An air cylinder's front face bolts to this part, which holds it above a rail and can be reset 6 mm up or down. Heights are from the rail's top at the middle setting: the rod's axis is at 116 mm, and the part stands in a foot's channel, 40.04 mm wide and 48 mm high, clamped back against its web by one M6 screw at 25 mm. The cylinder is 40 mm square, with two M5 screws through it on one diagonal of a 28 mm square; its 10 mm rod needs extra guidance from a bush 12 mm outside and 8 mm long, since 32.5 N press down 99.5 mm ahead of the cylinder's face. An air fault pushes back with 491 N along the rod. 200 a year.

The fault load sizes the plate. At the top setting the axis is 122 mm up and the channel ends at 48 mm, so 491 N acts on a 74 mm lever: 36 N m. A section of 40 x 8 mm has a modulus of 427 mm³, which gives 85 MPa. C45 carries that easily.

The 8 mm thickness also matches the bush's length and gives the M5 and M6 screws full threads without nuts. The 40 mm width fills the channel with 0.04 mm of play, which keeps the cylinder upright.

The plate begins 8 mm above the rail. Lowered by 6 mm, it still has 2 mm of air. It ends at 137 mm, just above the cylinder, with its upper corners cut off.

It is milled from flat bar. The 12 mm bush seat and all threads are cut in one set-up with the face that takes the cylinder, because the rod must run through the bush without binding: the seat has to be square to that face. The threads do not centre the cylinder, since its M5 screws have 0.5 mm of play in their 5.5 mm holes. They are tightened only once the rod runs freely in the bush through its whole stroke.

CAD program (OpenSCAD, mm):

```openscad
// Upright, drawn lying down: y is the height above the rail's top at the middle setting, and the face at z = 0 lies against the cylinder and the channel's web.

$fn = 96;

eps = 0.01;

LEAD_IN = 0.3;
AXIS_H = 116;
HEIGHT_SCREW_Z = 25;
UPRIGHT_T = 8;
UPRIGHT_W = 40;
UPRIGHT_Z0 = 8;
UPRIGHT_Z1 = 137;
UPRIGHT_BEVEL_Y = 4.5;
UPRIGHT_BEVEL_Z = 7;
ROD_BUSH_D = 12;  // H7 seat of a wrapped bush, as long as the upright is thick: it centres the cylinder, and guides its rod under the load that presses down ahead of it
MOUNT = 14;  // two M5 screws on the diagonal of a 28 mm square

// A hole up through the face at z = 0, with a lead-in.
module seat(d, depth) {
    translate([0, 0, -eps])
        cylinder(d = d, h = depth + 2 * eps);
    translate([0, 0, -eps])
        cylinder(r1 = d / 2 + LEAD_IN + eps, r2 = d / 2, h = LEAD_IN + eps);
}

function both_sides(half) =
    concat(half, [for (i = [len(half) - 1 : -1 : 0]) [-half[i][0], half[i][1]]]);

UPRIGHT = both_sides([
    [UPRIGHT_W / 2, UPRIGHT_Z0],
    [UPRIGHT_W / 2, UPRIGHT_Z1 - UPRIGHT_BEVEL_Z],
    [UPRIGHT_W / 2 - UPRIGHT_BEVEL_Y, UPRIGHT_Z1]
]);
MOUNTS = [[MOUNT, MOUNT], [-MOUNT, -MOUNT]];

module upright() {
    difference() {
        linear_extrude(UPRIGHT_T)
            polygon(UPRIGHT);
        translate([0, AXIS_H, 0]) {
            seat(ROD_BUSH_D, UPRIGHT_T);
            for (p = MOUNTS)
                translate(p)
                    seat(5, UPRIGHT_T);
        }
        translate([0, HEIGHT_SCREW_Z, 0])
            seat(6, UPRIGHT_T);
    }
}

upright();
```
